This body houses the rotary drive of a pneumatic tool head; we need 200 a year. Datum: pinion axis Z, piston axes along X.

- Two sealed 24.8 mm pistons, 70 long, run opposite ways through 37.7 mm at Y ±20 and turn a 26 mm pinion.
- Pinion bearings: 47 × 7, outer face at Z +22; 32 × 7, outer face at Z −22.
- End closures seat at X ±59.5. At −X: M30×1 plugs, 4.8 long, with 32 × 1.5 face rings. At +X: 27 mm spigots reaching 4.2 in, M4 at Z ±12.5, and six M2.5 on 32.4 mm round each piston axis, the first 15° outward from −Z.
- Bracket at Z −22: M6 at X ±29, 4 mm dowels at X ±42, two air lines at X 34, Y ±19.5. Each line drives the pistons opposite ways.
- Two 3 mm slot switches read the lower piston from below.

Air reaches 8 bar.

Cylinders, air galleries and switch slots all run along X, so one extruded section in 6063-T6 gives them, and 200 bodies use 24 m of it. The shop saws 119 mm lengths, then bores the 25 mm cylinders and both bearing seats.

Under the front bearing's seat only 1.9 mm of wall is left over each cylinder. At 8 bar it would see 0.8 × 12.5 / 1.9 = 5.3 MPa, so stiffness and threads govern, not pressure.

The bearing seats are 0.02 mm under the rings' size for a press fit, each against a shoulder at Z ±15. Where the pinion's room opens into a cylinder, a crescent 0.3 mm deep with 30° flanks keeps the piston seals off the edge as they are pushed in.

Each air line feeds one cylinder's +X end; slanted 2 mm drillings, a riser and a lengthwise gallery take it on to the other's −X end, so the pistons move opposite ways.

The part in build123d (millimetres):

```python
"""Swivel body."""

import math
from typing import NamedTuple
from build123d import *

GROOVE_W = 2
GROOVE_DEPTH = 1.2
RELIEF_FLANK = 30  # of the reliefs that keep a seal off an opening's edge on its way in
FEED_X, FEED_Y = 34, 19.5  # where the drive air passes into the body
BODY_BOLT_X = 29
BODY_DOWEL_X = 42
BODY_X, BODY_Y, BODY_Z = 59.5, 40, 22  # half sizes
BORE, BORE_Y = 25, 20
COVER_MOUTH_D, STOP_MOUTH_D, MOUTH, FACE_GROOVE_D = 29, 27, 7, 35.5
GALLERY_Y, GALLERY_Z, GALLERY_D = -36, 18, 4.2
RISER_XS, RISER_TOP, LINK_X, LINK_END = (47, -50.5), 7, 54, 50.5  # the first riser keeps clear of the stop flanges' screws
END_HOLE_Z, PLATE_SCREW_Z = 11, 12.5
SWITCH_SLOT_D = 3
SWITCH_SLOT_W = 2.2
SWITCH_Y = -37.8
SWITCH_Z = 11
CROWN = [(0, 40.5), (6.5, 40.5), (7, 38), (9.2, 38), (9.6, 40), (12.4, 39.4), (12.8, 36), (15, 36), (15.4, 38.4), (18, 37.6), (18.4, 34.4), (20.2, 34.4), (20.5, 35.6), (22, 35)]  # ribs: Z, Y
FLUTES, FLUTE_W, FLUTE = (-5, 0, 5), 2, 1  # under the body
LABEL_L, LABEL_W, LABEL_DEPTH = 32, 8, 0.3  # recess for the name plate
PINION_ROOM_D, BEARING_RELIEF_D, BEARING_RELIEF = 26.6, 43, 0.6
WINDOW_D, WINDOW_SHIFT, WINDOW_X = 24.5, 0.55, 11.2  # a crescent 0.3 deep where the pinion's room opens into each bore
TIMING_D, TIMING_XS = 1.5, (16.5, 26.5)  # marks on the pinion and the body, in line at 0 degrees
FRONT_BEARING, REAR_BEARING, BEARING_W = (35, 47), (20, 32), 7  # 6807 and 6804
SEAT_FIT = 0.02
SEAT_Z = BODY_Z - BEARING_W
COVER_THREAD = 30
COVER_PITCH = 1
COVER_SPIGOT = 4.8
FLANGE_SCREW_R = 16.2
FLANGE_TURN = 15
X, Y, Z = Vector(1, 0, 0), Vector(0, 1, 0), Vector(0, 0, 1)
SIDES = (1, -1)
PITCHES = {2: 0.4, 2.5: 0.45, 3: 0.5, 4: 0.7, 5: 0.8, 6: 1}
POINT = 0.5 / math.tan(math.radians(59))  # a drill's point, in diameters


class Cut(NamedTuple):
    """What one tool leaves: a drill, flat (counterbore), seat, ream, tap, sink (90 degree countersink) or lead (a bore's chamfer)."""

    kind: str
    at: Vector
    way: Vector
    d: float
    depth: float
    pitch: float = 0


def drilled(at, way, d, depth):
    return [Cut("drill", Vector(at), Vector(way).normalized(), d, depth)]


def countersink(at, way, d):
    return [Cut("sink", Vector(at), Vector(way).normalized(), d, d / 2)]


def lead_in(at, way, d, depth=1):
    return [Cut("lead", Vector(at), Vector(way).normalized(), d, depth)]


def tapped(at, way, d, depth, core_depth, pitch=None):
    pitch = pitch or PITCHES[d]
    return drilled(at, way, round(d - pitch, 2), core_depth) + [Cut("tap", Vector(at), Vector(way).normalized(), d, depth, pitch)]


def reamed(at, way, d, depth):
    """An H7 hole with a lead-in; the drill runs on past the reamer."""
    return drilled(at, way, round(d - 0.2, 1), depth + 0.6) + [Cut("ream", Vector(at), Vector(way).normalized(), d, depth)] + countersink(at, way, d + 0.6)


def bore_out(cuts):
    for cut in cuts:
        r, plane = cut.d / 2, Plane(cut.at, z_dir=cut.way)
        tip = cut.depth + POINT * cut.d * (cut.kind == "drill")
        rim = {"sink": [(r + 0.2, -0.2)], "lead": [(r + 0.04, -0.04), (r - cut.depth, cut.depth)]}.get(cut.kind, [(r, 0), (r, cut.depth)])
        outline = Face(Wire.make_polygon([(a, 0, b) for a, b in [(0, rim[0][1]), *rim, (0, tip)]]))
        add(plane * Solid.revolve(outline, 360, Axis.Z), mode=Mode.SUBTRACT)


def sketch_of(points, plane=Plane.XY, rounds=()):
    """A polygon; rounds: (corner's index, radius)."""
    with BuildSketch(plane) as sketch:
        Polygon(*points, align=None)
        for k, radius in rounds:
            fillet(sketch.vertices().sort_by_distance((*points[k], 0))[0], radius)
    return sketch.sketch


def half_section(points):
    """For a turned piece: (diameter, z)."""
    return sketch_of([(d / 2, z) for d, z in points], Plane.XZ)


def relief(d, half, depth):
    """The half section of a recess in a bore: so far either way at its full diameter, then flanks that run in by depth."""
    run = half + depth / math.tan(math.radians(RELIEF_FLANK))
    floor = [(d, -half), (d, half)] if half else [(d, 0)]
    return half_section([(0, -run), (d - 2 * depth, -run), *floor, (d - 2 * depth, run), (0, run)])


def plan(y):
    """The head's XZ plane at height y, with X and Z as its own axes."""
    return Plane((0, y, 0), x_dir=X, z_dir=-Y)


def body_section(bore):
    """The extrusion, in Y and Z."""
    ribs = [(y, z) for z, y in CROWN[:0:-1]] + [(y, -z) for z, y in CROWN[1:]]
    with BuildSketch() as section:
        Polygon((-BODY_Y, BODY_Z), *ribs, (-BODY_Y, -BODY_Z), align=None)
        with Locations(*[(-BODY_Y, z) for z in FLUTES]):
            Rectangle(2 * FLUTE, FLUTE_W, mode=Mode.SUBTRACT)
        for side in SIDES:
            with Locations((side * BORE_Y, 0)):
                Circle(bore / 2, mode=Mode.SUBTRACT)
            with Locations((GALLERY_Y, side * GALLERY_Z)):
                Circle(GALLERY_D / 2, mode=Mode.SUBTRACT)
            with Locations((SWITCH_Y, side * SWITCH_Z)):  # 3 mm C-slot
                Circle(SWITCH_SLOT_D / 2, mode=Mode.SUBTRACT)
                Rectangle(SWITCH_SLOT_D, SWITCH_SLOT_W, align=(Align.MAX, Align.CENTER), mode=Mode.SUBTRACT)
    return section.sketch


def mouth_d(end):
    return STOP_MOUTH_D if end > 0 else COVER_MOUTH_D


def link(end, bore_y, gallery):
    """From a cylinder's mouth to a point in a gallery, slanted so that the drill clears the mouth's rim."""
    gallery = Vector(gallery)
    start = Vector(end * LINK_X, bore_y, 0) + Vector(0, gallery.Y - bore_y, gallery.Z).normalized() * (mouth_d(end) / 2)
    way = (gallery - start).normalized()
    return drilled(start - way * 3, way, 2, (gallery - start).length + 3)


def flange_screws(turn=0):
    return [(FLANGE_SCREW_R * math.cos(math.radians(a + turn)), FLANGE_SCREW_R * math.sin(math.radians(a + turn))) for a in range(0, 360, 60)]


def body_holes():
    """The air line at Y -19.5 runs in the gallery at Z -18, the one at Y 19.5 in that at Z 18; each feeds two chambers that lie crosswise."""
    cuts = drilled((TIMING_XS[1], 0, BODY_Z), -Z, TIMING_D, 0.5)
    for side, riser in zip(SIDES, RISER_XS):
        for end in SIDES:
            cuts += tapped((end * BODY_X, GALLERY_Y, side * GALLERY_Z), -end * X, 5, 4.8, 6)[1:]
            cuts += lead_in((end * (BODY_X - MOUTH), side * BORE_Y, 0), -end * X, BORE + 0.8, 2)
            cuts += lead_in((end * BODY_X, side * BORE_Y, 0), -end * X, mouth_d(end) + 0.8)
        cuts += tapped((-BODY_X, side * BORE_Y, 0), X, COVER_THREAD, COVER_SPIGOT + 0.7, MOUTH, COVER_PITCH)[1:]
        cuts += tapped((-BODY_X, 0, side * END_HOLE_Z), X, 3, 6, 8)  # for an inductive switch kit
        cuts += tapped((BODY_X, 0, side * PLATE_SCREW_Z), -X, 4, 11.6, 13)
        for x, y in flange_screws(side * FLANGE_TURN):
            cuts += tapped((BODY_X, side * BORE_Y + y, -x), -X, 2.5, 6.5, 7.5)
        cuts += tapped((riser, -BODY_Y, side * GALLERY_Z), Y, 5, 4.8, BODY_Y + RISER_TOP + 1.5)
        cuts += tapped((BODY_X, side * FEED_Y, -GALLERY_Z), -X, 4, 5.3, BODY_X - FEED_X + 1)
        cuts += drilled((FEED_X, side * FEED_Y, -BODY_Z), Z, 2.5, BODY_Z - GALLERY_Z)
        cuts += link(side, BORE_Y, (riser, RISER_TOP, side * GALLERY_Z)) + link(side, -BORE_Y, (side * LINK_END, GALLERY_Y, -side * GALLERY_Z))
        cuts += link(1, side * BORE_Y, (LINK_END, side * FEED_Y, -GALLERY_Z))
        cuts += tapped((side * BODY_BOLT_X, 0, -BODY_Z), Z, 6, 13, 16)
        cuts += reamed((side * BODY_DOWEL_X, 0, -BODY_Z), Z, 4, 6)
    return cuts + lead_in((0, 0, BODY_Z), -Z, FRONT_BEARING[1] + 0.8) + lead_in((0, 0, -BODY_Z), Z, REAR_BEARING[1] + 0.8)


with BuildPart() as body:
    extrude(Plane.YZ * body_section(BORE), BODY_X, both=True)
    for end in SIDES:
        with BuildSketch(Plane.YZ.offset(end * BODY_X)):
            with Locations((BORE_Y, 0), (-BORE_Y, 0)):
                Circle(mouth_d(end) / 2)
        extrude(amount=-end * MOUTH, mode=Mode.SUBTRACT)
    with BuildSketch(Plane.YZ.offset(-BODY_X)):
        with Locations((BORE_Y, 0), (-BORE_Y, 0)):
            Circle(FACE_GROOVE_D / 2)
            Circle(FACE_GROOVE_D / 2 - GROOVE_W, mode=Mode.SUBTRACT)
    extrude(amount=GROOVE_DEPTH, mode=Mode.SUBTRACT)
    for side in SIDES:
        crescent = Plane((0, side * (BORE_Y - WINDOW_SHIFT), 0), x_dir=Z, z_dir=X)
        revolve(crescent * relief(WINDOW_D, WINDOW_X, WINDOW_SHIFT), Axis(crescent.origin, X), mode=Mode.SUBTRACT)
    with BuildSketch(plan(CROWN[0][1])):
        SlotOverall(LABEL_L, LABEL_W)
    extrude(amount=LABEL_DEPTH, mode=Mode.SUBTRACT)
    rear, front, floor = REAR_BEARING[1] - SEAT_FIT, FRONT_BEARING[1] - SEAT_FIT, SEAT_Z - BEARING_RELIEF
    revolve(half_section([(0, -BODY_Z), (rear, -BODY_Z), (rear, -SEAT_Z), (PINION_ROOM_D, -SEAT_Z), (PINION_ROOM_D, floor), (BEARING_RELIEF_D, floor),
                          (BEARING_RELIEF_D, SEAT_Z), (front, SEAT_Z), (front, BODY_Z), (0, BODY_Z)]), Axis.Z, mode=Mode.SUBTRACT)
    bore_out(body_holes())

result = body.part
```
